Design the first compound gear of a servo's reduction train. It turns freely on a fixed, hardened 1.5 mm pin, greased, at about 2,200 rpm in both directions.

Heights are from the collar that it rests on:
- Input: brass pinion, 10 teeth, module 0.3, 20°, shift +0.35, tip 3.81 mm, 9 mm away, from -0.1 to 1.6 mm. Force 3 N at stall.
- Output: acetal wheel of 43 teeth, module 0.35, shift -0.61, tip 15.5 mm, 9.25 mm away on the same side, from 1.3 to 3.0 mm, floating up by 0.2 mm. Force 10 N. The reduction here is 4.3.
- The next gear on the pin rests on this one at 3.3 mm.
- Fixed bosses limit the diameter to 15.8 mm.

Quantity: 200,000 a year, at low cost.

Centres of 9 mm with a 10-tooth pinion of module 0.3 give a 50-tooth wheel. The 4.3 step gives 10 teeth of module 0.35 on top. The wheel's tips reach 15.4 mm, inside the bosses.

With forces of 3 and 10 N, unfilled acetal is enough, and it runs well on both brass and steel. The 43-tooth wheel is of acetal too; acetal wears faster on itself, so that mesh depends on its grease. Injection moulding makes wheel, pinion and bore in one shot, all in one mould half, so they stay concentric.

The wheel is only 1 mm thick, because the next wheel passes just 0.3 mm above it. The pinion runs on to 3.3 mm, which covers its mate's full float and serves as the spacer for the gear above. Its shift of +0.3 strengthens the roots and leaves 0.63 mm of wall round the bore.

The bore is 1.55 mm, so even at its lower limit of 1.515 mm it turns on the pin. Three gates in a ring make the disc shrink round, and their scars lie in recesses 0.3 mm deep, off the rubbing face.

The model, in CadQuery:

```python
"""First gear."""

from math import acos, cos, pi, radians, sin, tan
import cadquery as cq


class Teeth:
    def __init__(self, count, module, shift, tip_d, form_d):
        self.count = count
        self.module = module
        self.shift = shift
        self.tip_d = tip_d
        self.form_d = form_d


wall = 1.2  # thickness of the case's deck under this gear
lead_in = 0.3
pressure_angle = 20
first_wheel = Teeth(50, 0.3, -0.62, 15.4, 14.3)
first_pinion = Teeth(10, 0.35, 0.3, 4.45, 3.18)
first_face = 1
second_face = 1.7
gear_gap = 0.3  # between wheels that pass over each other
gear_bore = 1.55
gate_d = 1  # each gear is fed by three pin gates in a ring, whose scars lie in recesses
gate_scar = 0.1
gate_recess_d = 2.2
gate_rings = {"first": (4.2, 0.3), "second": (5.3, 0.5), "third": (3.8, 0.5), "output": (5.8, 0.5)}  # radius, and depth of the recesses
deck_under = 20.5
deck_top = deck_under + wall
first_z = deck_top + gear_gap
second_z = first_z + first_face + gear_gap
third_z = second_z + second_face + gear_gap


def half_angle(teeth, r):
    """Half a tooth's thickness at a radius, in radians; under the base circle the flank is radial."""
    angle = radians(pressure_angle)
    roll = acos(min(teeth.count * teeth.module * cos(angle) / 2 / r, 1))
    return (pi / 2 + 2 * teeth.shift * tan(angle)) / teeth.count + tan(angle) - angle - tan(roll) + roll


def base_r(teeth):
    return teeth.count * teeth.module * cos(radians(pressure_angle)) / 2


def root_r(teeth):
    """The floor of the round root, which is tangent to both flanks."""
    form_r = teeth.form_d / 2
    gap, roll = pi / teeth.count - half_angle(teeth, form_r), acos(min(base_r(teeth) / form_r, 1))
    return form_r * (cos(gap) - sin(gap) * tan((pi / 2 - roll - gap) / 2))


def gear_outline(teeth, turn=0.0):
    """Involute teeth with full round roots; a tooth points along x, before the turn (in teeth)."""
    form_r, tip_r = teeth.form_d / 2, teeth.tip_d / 2
    start_r = max(base_r(teeth), form_r)

    def polar(r, angle):
        return (r * cos(angle), r * sin(angle))

    def flank(r, tooth, side):
        return polar(r, 2 * pi * (tooth + turn) / teeth.count + side * half_angle(teeth, r))

    radii = [start_r + (tip_r - start_r) * k**1.5 for k in (0, 0.25, 0.5, 0.75, 1)]
    outline = cq.Workplane("XY").moveTo(*flank(form_r, 0, -1))
    for tooth in range(teeth.count):
        if form_r < start_r:
            outline = outline.lineTo(*flank(start_r, tooth, -1))
        outline = (
            outline.spline([flank(r, tooth, -1) for r in radii[1:]], includeCurrent=True)
            .lineTo(*flank(tip_r, tooth, 1))
            .spline([flank(r, tooth, 1) for r in radii[-2::-1]], includeCurrent=True)
        )
        if form_r < start_r:
            outline = outline.lineTo(*flank(form_r, tooth, 1))
        root = polar(root_r(teeth), 2 * pi * (tooth + turn + 0.5) / teeth.count)
        outline = outline.threePointArc(root, flank(form_r, tooth + 1, -1))
    return outline.close()


def gate_recesses(gear):
    """Three recesses in a ring, from a face on z = 0 upward, each round the scar of its gate."""
    ring, depth = gate_rings[gear]
    recess = (
        cq.Workplane("XZ")
        .polyline(
            [
                (0, 0),
                (gate_recess_d / 2, 0),
                (gate_recess_d / 2 - lead_in, depth),
                (gate_d / 2, depth),
                (gate_d / 2, depth - gate_scar),
                (0, depth - gate_scar),
            ]
        )
        .close()
        .revolve(360, (0, 0), (0, 1))
        .val()
    )
    return cq.Workplane("XY").polarArray(ring, 0, 360, 3).eachpoint(lambda loc: recess.moved(loc))


height = third_z - first_z
gear = (
    gear_outline(first_wheel, 0.5)
    .extrude(first_face)
    .union(gear_outline(first_pinion, 0.5).extrude(height))
    .faces("<Z")
    .workplane(origin=(0, 0, 0))
    .cskHole(gear_bore, gear_bore + 2 * lead_in, 90)
    .cut(gate_recesses("first"))
)

result = gear
```
